Two opposed taper roller bearings carry the elbow of a lifting arm on a 40 mm pin. Between their inner rings sits a ring that sets the bearings and is also the track for a friction pad, which keeps the arm from drifting.

From the middle between the bearings:
- Narrow faces of the inner rings at ±28 mm, about 50 mm across. The exact distance is adjusted to each bearing set.
- The outer rings project beyond those faces; nothing wider than 60 mm may come near them.
- The housing's bore in between is 70 mm.
- Pad: bronze, 20.3 mm across, centred at 0, pressed on with 2,730 N. At a friction of 0.12 it should hold at least 10 N m.
- The ring slides on the pin by hand and is clamped endwise.
- Greased for life, 120 rings a year.

Holding torque wants the largest track that the housing allows. At 68 mm it clears the 70 mm bore by 1 mm all round, and gives 2,730 × 0.12 × 0.034 = 11 N m.

The track is 30 mm wide, nearly 5 mm more than the pad on each side. Beyond it the ring steps down to 49 mm, which seats fully on the inner rings and stays clear of the outer ones.

C45 is hard enough against bronze in grease and turns well from thick tube. The 40.02 mm bore slides on the pin, and a chamfer at one end leads the pin in. It is turned to 1.7 mm, of which grinding leaves at least 1.2 mm. The nominal length is 56 mm. The ends are ground last, to the length that gives each bearing set its play, so no shims or adjusting nut are needed at the elbow. A ring turned to 56 mm would have nothing left to grind: each bearing may be 0.2 mm wider overall and its inner ring 0.12 mm narrower, so a set can ask for 56 + 2 × 0.32 = 56.6 mm. A ring that is too short would jam the bearings when it is clamped, so the blank is turned to 57 mm, and the model shows it so. That leaves 0.4 to 1 mm to grind, half at each end, which keeps the track in the middle.

The model, in build123d:

```python
"""Brake ring. The elbow pad's track; its ends are ground to the length that sets the two bearings.

Drawn as turned, before grinding. z = 0 is one end, so the middle between the bearings is at z = 28.5. The pin enters at the other end.
"""

from build123d import *

SLIP = 0.02  # added to the bore, so that the ring slides on the pin
TAPER_40 = dict(bore=40, od=80, width=19.75, cone=18, cup=16, roller=9.4, rollers=17, angle=13.86, lean=11.99, apex=-131, reach=144.4)  # 30208
BARREL_SPAN = 92  # over the backs of the two inner rings
GRINDING = 1  # left on the length, half at each end: a bearing set can ask for 0.6 over the nominal 56
BRAKE_RING_D, BRAKE_RING_W, BRAKE_RING_END_D, BRAKE_RING_L = 68, 30, 49, BARREL_SPAN - 2 * TAPER_40["cone"] + GRINDING
UP = (Align.CENTER, Align.CENTER, Align.MIN)
PIN_HOLE = TAPER_40["bore"] + SLIP
BRAKE_RING_END, BRAKE_RING_LEAD_IN = (BRAKE_RING_L - BRAKE_RING_W) / 2, 1.2 + GRINDING / 2

with BuildPart() as ring:
    Cylinder(BRAKE_RING_END_D / 2, BRAKE_RING_L, align=UP)
    with Locations((0, 0, BRAKE_RING_END)):
        Cylinder(BRAKE_RING_D / 2, BRAKE_RING_W, align=UP)
    Hole(PIN_HOLE / 2)
    chamfer(ring.edges().filter_by(GeomType.CIRCLE).group_by(SortBy.RADIUS)[0].sort_by(Axis.Z)[-1], BRAKE_RING_LEAD_IN)

result = ring.part
```
